Spray must not fly out from under the rear brush hood of a solar panel cleaner. This part closes the gap between the hood's long lip and the glass, and turns one corner. Coordinates: x outward, y along the hood from its middle, z up, from the head's rail.

- Lip: outer face at x = 170, from y = -600 to 600, lower edge at z = 60. M4 threads at z = 67, y = ±98, ±315, ±562.
- End face to be lapped: y = 602, with M4 threads at (x, z) = (118, 67) and (158, 67).
- The glass is at z = -34 under the lip and falls away inward at 11 degrees.
- A neighbouring flap flares out through the end face, less than 40 mm above the glass, up to x = 139. Stay clear of it.
- Clamps 15 mm high pass underneath, and the head may be set lower.
- Sun, water, 60 °C. 200 a year.

Whatever hangs here will be struck by clamps all day, so it has to bend and come back. EPDM sheet, 2 mm thick, does that and stands sun and water. Cured sheet would spring back flat below the lip, so it is laid uncured over a form and cured there, which gives it a lasting corner. Then it is trimmed and its holes are punched.

The skirt runs from z = 74 down to -31, which leaves about 3 mm to the glass under the lip: close enough to stop spray, without dragging at the normal setting. If the head is set lower, the edge bends.

It hangs on six screws along the lip and turns the corner at y = 602, where two more hold the wrap, which ends at x = 104. All holes are 4.5 mm.

The wrap's lower part is cut away beneath a line 40 mm above the glass, so the neighbouring flap can flare out under it. The cut ends about 3 mm beyond that flap.

CAD program (FreeCAD, mm):

```python
"""Rear skirt. Its wrap is cut away where the side flap flares out under it."""

import FreeCAD as App
import Part
from FreeCAD import Vector

RAIL_X, RAIL_Z, HEAD_TILT = 399, 66, 11
HOOD_Y = 600
HOOD_LIP = 170
WRAP_SCREWS = [(118, 67), (158, 67)]
RUBBER, SKIRT_TOP, SKIRT_SCREW_Z, SKIRT_SCREWS, WRAP_X = 2, 74, 67, (-562, -315, -98, 98, 315, 562), 104
SIDE_FLAP = (408, 528)  # its hem, from the robot's middle
REAR_SKIRT = -31
CLEAR = {3: 3.4, 4: 4.5, 5: 5.5, 6: 6.6}
X, Y = Vector(1, 0, 0), Vector(0, 1, 0)
HEAD = App.Placement(Vector(RAIL_X, 0, RAIL_Z), App.Rotation(Y, HEAD_TILT))


def rounded(box, middle, radius):
    """The box with a fillet on the edge that has its middle there."""
    return box.makeFillet(radius, [e for e in box.Edges if (e.CenterOfMass - middle).Length < 1e-4])


def skirt(bottom, wrap_y):
    """Hangs from the hood's lip and wraps round the corner at wrap_y."""
    height = SKIRT_TOP - bottom
    corner = Vector(WRAP_X, -HOOD_Y, bottom)
    solids = []
    for x, y, radius in [
        (HOOD_LIP + RUBBER, wrap_y + RUBBER, 2 * RUBBER),
        (HOOD_LIP, wrap_y, RUBBER),
    ]:
        box = Part.makeBox(x - WRAP_X, y + HOOD_Y, height, corner)
        solids.append(rounded(box, Vector(x, y, bottom + height / 2), radius))
    outer, inner = solids
    holes = [Part.makeCylinder(CLEAR[4] / 2, RUBBER, Vector(HOOD_LIP, y, SKIRT_SCREW_Z), X) for y in SKIRT_SCREWS]
    holes += [Part.makeCylinder(CLEAR[4] / 2, RUBBER, Vector(x, wrap_y, z), Y) for x, z in WRAP_SCREWS]
    return outer.cut(inner).cut(holes)


x, z = SIDE_FLAP[1] + 3, 40
flap = Part.makeBox(x - SIDE_FLAP[0], 3 * RUBBER, z, Vector(SIDE_FLAP[0], HOOD_Y, 0))
flap = rounded(flap, Vector(x, HOOD_Y + 1.5 * RUBBER, z), 5)
flap = flap.transformed(HEAD.inverse().toMatrix())

result = skirt(REAR_SKIRT, HOOD_Y + RUBBER).cut(flap).removeSplitter()
Part.show(result)
```
